Job: keep a gear motor from moving backward out of its corner in a coin-eating toy.

Sideways sizes are from the inner face of the toy's right wall, heights from the motor's output shaft.
- Gearbox: its flat rear face covers 0.5 to 19.3 mm from the wall, from 6 mm above to 26 mm below the shaft. The piece stands right behind it.
- Right wall: 2.5 mm thick, with a slot 10.2 mm high and 2.7 mm wide, centred 13 mm below the shaft. A 2.3 mm screw, 7 mm long under its 5 mm head, enters from outside.
- Motor plate: 2.5 mm thick, standing front to back, centred 20.55 mm from the wall. Its split tab, 10 mm high and 2.3 mm long, points backward 13 mm below the shaft and takes the same screw.
- The motor's stall torque of 0.04 N m tries to turn the gearbox about its shaft.
- Coins drop in from 17 mm above the shaft and must not come to rest on the piece.
- 20,000 a year, dry indoor use.

A flat bar across the gearbox's back, tied to the wall at one end and to the motor plate at the other, is enough. It is laser-cut from 2.5 mm plywood, to suit the plate's 2.3 mm tab.

At 24.5 mm long it passes the motor plate and leaves 2.6 mm of wood beyond the 10.2 x 2.7 mm slot. At the wall end a 10 mm tab with a 1.6 mm split takes the screw.

It is 20 mm high and centred on the two joints. If the gearbox twists, it bears on the upper or lower part of that height. With about 13 mm between the pressures, 0.04 N m makes 3 N, little for the plate's screw and the tab in the wall.

The top edge lies 3 mm below the shaft, 20 mm under the point where coins enter. That leaves a coin room to tip off the narrow edge.

The model, in build123d:

```python
"""Retainer, with y up.

x = 0 is the right wall's inner face, and the bar reaches toward -x; y = 0 lies 13 below the motor's shaft;
z = 0 is the rear face, and the gearbox lies toward +z. Values named _X count from the toy's middle.
"""

from build123d import *

PLY = 2.5
SLOT_PLAY = 0.2
TAB_OUT = PLY - 0.2  # a tab ends below the face, so that the screw's head clamps the slotted board
CAGE_TAB = 10
SPLIT_W, SPLIT_DEPTH = 1.6, 5  # the split that a screw bites into, and its depth behind the shoulder
CORNER_R, LEAD_IN = 1.5, 0.3
OUTER_X = 29.5  # outer faces of the side boards
INNER_X = OUTER_X - PLY
GEARBOX_T = 18.8
GEARBOX_RING_H = 0.5
MOTOR_X = INNER_X - GEARBOX_RING_H - GEARBOX_T / 2
RETAINER_H = 20
RETAINER_W = 24.5
MOTOR_PLATE_X = MOTOR_X - GEARBOX_T / 2 - PLY / 2
FROM_LEFT = (Align.MIN, Align.CENTER)


def tab(at, way, width, split=True, out=TAB_OUT):
    """A tab on the edge at `at`, pointing `way` degrees from x; a screw bites into its split."""
    with Locations(Location(at, way)):
        Rectangle(out - LEAD_IN, width, align=FROM_LEFT)
        with Locations((out - LEAD_IN, 0)):  # lead-in
            Polygon((0, -width / 2), (LEAD_IN, LEAD_IN - width / 2), (LEAD_IN, width / 2 - LEAD_IN), (0, width / 2), align=None)
        if split:
            with Locations((-SPLIT_DEPTH, 0)):
                Rectangle(SPLIT_DEPTH + out, SPLIT_W, align=FROM_LEFT, mode=Mode.SUBTRACT)


def slots(places, width, upright=True):
    """Slots for tabs of that width."""
    with Locations(*places):
        Rectangle(width + SLOT_PLAY, PLY + SLOT_PLAY, rotation=90 * upright, mode=Mode.SUBTRACT)


with BuildPart() as retainer:
    with BuildSketch():
        RectangleRounded(RETAINER_W, RETAINER_H, CORNER_R, align=(Align.MAX, Align.CENTER))
        tab((0, 0), 0, CAGE_TAB)
        slots([(MOTOR_PLATE_X - INNER_X, 0)], CAGE_TAB)
    extrude(amount=PLY)

result = retainer.part
```
